Design the driven wheel of a 4:1 belt stage on a 50 mm hollow spindle. A locknut above it clamps it onto a bearing, so the hanging load passes through it too. Heights start at the bearing's face.

- Belt: HTD 5M, 15 mm wide, from an 18-tooth wheel; its lower edge runs at 11 mm.
- Bearing: inner ring 60 mm across, with a seal just outside it that must not be touched.
- Key: 6 mm wide, 18 long with round ends, its top 27.5 mm from the axis.
- A 3 mm steel disc with a 70 mm bore, its underside at 7 mm. Four M3 screws come from below at radius 42 mm, at 35, 110, 215 and 305 degrees from the key.
- A magnetic ring, 80 mm bore, 100 outside and 2 thick, bonded concentric on top at 27 mm.
- Loads: 12 N m; 1,200 N axially.
- Dry rooms, 300 a year.

Four times 18 teeth is 72, a pitch diameter of 72 × 5 / π = 114.6 mm. At that size 6061 aluminium keeps the turning mass low. The blank is turned, the tooth gaps are drilled and milled, and the keyway is broached.

The part is a stack of steps, 28.5 mm high. A 59 mm hub stands on the bearing's inner ring, inside its seal. Above it a 69.6 mm step centres the disc. The toothed rim is 17 mm wide, giving the belt 1 mm on each side. On top, a 79.9 mm step 1.5 mm high centres the magnetic ring.

Both loads are mild. The hub meets the bearing on about 570 mm², so 1,200 N gives 2 MPa. At the key, 12 N m / 25 mm = 480 N acts on 2.5 × 12 mm, or 16 MPa. The M3 threads are 9 mm deep and stay inside the rim.

The model, in CadQuery:

```python
"""Spindle pulley."""

import math
import cadquery as cq

TRAVEL = 350
PAN = 102
OUTPUT_AZIMUTH = -33  # of the key
THICK = 3
PITCH = {2: 0.4, 3: 0.5, 4: 0.7, 5: 0.8, 6: 1, 8: 1.25}
LEAD_IN = 0.5
MOTOR_AZIMUTH = 210
BEARING_BORE = 50
BELT_PITCH = 5
PITCH_LINE = 0.57
SPINDLE_TEETH = 72
TOOTH_GAP_D, TOOTH_DEPTH, TOOTH_TIP, FACE_W = 3.2, 2.16, 0.4, 17
HUB_D, HUB_L = 59, 7
RING_BORE = 80
RING_SEAT_L = 1.5
PULLEY_L = HUB_L + THICK + FACE_W + RING_SEAT_L
KEY_W = 6
KEYWAY_TO = 27.8
DISC_BORE = 70
DISC_SCREW_R, DISC_SCREWS_AT = 42, (45, 135, 225, 300)  # from a cam on the steel disc's edge; uneven, so that the disc fits one way only
CAM_AT = MOTOR_AZIMUTH + PAN - TRAVEL / 2 - OUTPUT_AZIMUTH  # the disc's cam, from the key; it points at the motor in mid-travel


def tip_diameter(teeth):
    return teeth * BELT_PITCH / math.pi - 2 * PITCH_LINE


PULLEY_HUB = [(HUB_D - 1, 0), (HUB_D, LEAD_IN), (HUB_D, HUB_L), (DISC_BORE - 1.4, HUB_L), (DISC_BORE - 0.4, HUB_L + LEAD_IN),
              (DISC_BORE - 0.4, HUB_L + THICK)]
PULLEY_RING_SEAT = [(RING_BORE - 0.1, PULLEY_L - RING_SEAT_L), (RING_BORE - 0.1, PULLEY_L - 0.3), (RING_BORE - 0.7, PULLEY_L)]
PULLEY_BORE = [(BEARING_BORE + 1, PULLEY_L), (BEARING_BORE, PULLEY_L - LEAD_IN), (BEARING_BORE, LEAD_IN), (BEARING_BORE + 1, 0)]


def polar(radius, azimuth):
    return radius * math.cos(math.radians(azimuth)), radius * math.sin(math.radians(azimuth))


def half_section(outline):
    return cq.Workplane("XZ").polyline([(d / 2, h) for d, h in outline]).close()


def tooth_section(teeth):
    tip = tip_diameter(teeth) / 2
    return (
        cq.Sketch()
        .circle(tip)
        .parray(tip - TOOTH_DEPTH + TOOTH_GAP_D / 2, 0, 360, teeth)
        .circle(TOOTH_GAP_D / 2, mode="s")
        .reset()
        .vertices()
        .fillet(TOOTH_TIP)
    )


PULLEY_SCREWS = [polar(DISC_SCREW_R, CAM_AT + a) for a in DISC_SCREWS_AT]
DISC_TAP = 9

teeth_h = HUB_L + THICK
root = tip_diameter(SPINDLE_TEETH) - 4 * TOOTH_DEPTH

toothed_ring = (
    cq.Workplane("XY", origin=(0, 0, teeth_h))
    .placeSketch(tooth_section(SPINDLE_TEETH))
    .extrude(FACE_W)
    .faces(">Z")
    .workplane()
    .hole(root - 2)
)
body = half_section(
    PULLEY_HUB + [(root, teeth_h), (root, teeth_h + FACE_W)] + PULLEY_RING_SEAT + PULLEY_BORE
).revolve(360, (0, 0, 0), (0, 1, 0))
keyway = cq.Workplane("XY").box(KEYWAY_TO, KEY_W + 0.02, PULLEY_L, centered=(False, True, False))

screws = cq.Workplane("XY", origin=(0, 0, teeth_h)).pushPoints(PULLEY_SCREWS)
threads = screws.circle(3 / 2).extrude(DISC_TAP)  # M3
tap_drills = (
    cq.Workplane("XY", origin=(0, 0, teeth_h))
    .pushPoints(PULLEY_SCREWS)
    .circle((3 - PITCH[3]) / 2)
    .extrude(DISC_TAP + 3 * PITCH[3])
)

result = toothed_ring.union(body).cut(keyway).cut(threads).cut(tap_drills)
```
